Two small ball bearings carry the turning sleeve of an encoder. The second is pressed on after the first and needs a stop, so that the distance between them is right without measuring.

- Sleeve: 20.01 mm diameter.
- Bearings: 20 × 32 × 7 mm. Their inner rings are 23.8 mm across at the face.
- Distance between the facing inner rings: 5.5 mm.
- A fixed spacer of 28.6 mm bore surrounds this one, with a wave washer of 27.8 mm bore beside it. Neither may be touched.
- It turns with the sleeve, at 1,200 rpm.
- 1,500 a year.

The length is the working dimension: 5.5 mm, set by the two rings. The other sizes keep the part clear of its surroundings.

The bore is 20.1 mm, so it slides over the 20.01 mm sleeve by hand and only the bearings need pressing. The outside is 23 mm. That stays within the 23.8 mm inner-ring face, so the spacer cannot rub on anything fixed, and it leaves 2.4 mm to the wave washer. The wall of 1.45 mm takes the pressing force squarely between the two ring faces.

Both ends have 0.3 mm chamfers inside and out, which keep burrs off the faces that set the length.

It is turned from 303 stainless, which cuts cleanly and needs no plating that could flake into the bearings.

The model, in CadQuery:

```python
"""Inner bearing spacer. It stops the second bearing on the sleeve; the fixed spacer round it and a wave washer press the outer rings apart."""

import cadquery as cq

ENCODER_BEARING, ENCODER_BEARING_Z = (20, 32, 7), (-1.5, -14)  # 6804
BEARING_GAP = ENCODER_BEARING_Z[0] - ENCODER_BEARING[2] - ENCODER_BEARING_Z[1]
INNER_SPACER = (20.1, 23, BEARING_GAP)

bore, outside, length = INNER_SPACER

spacer = (
    cq.Workplane("XY")
    .circle(outside / 2)
    .circle(bore / 2)
    .extrude(-length)
    .faces("|Z")
    .edges()
    .chamfer(0.3)
)

result = spacer
```
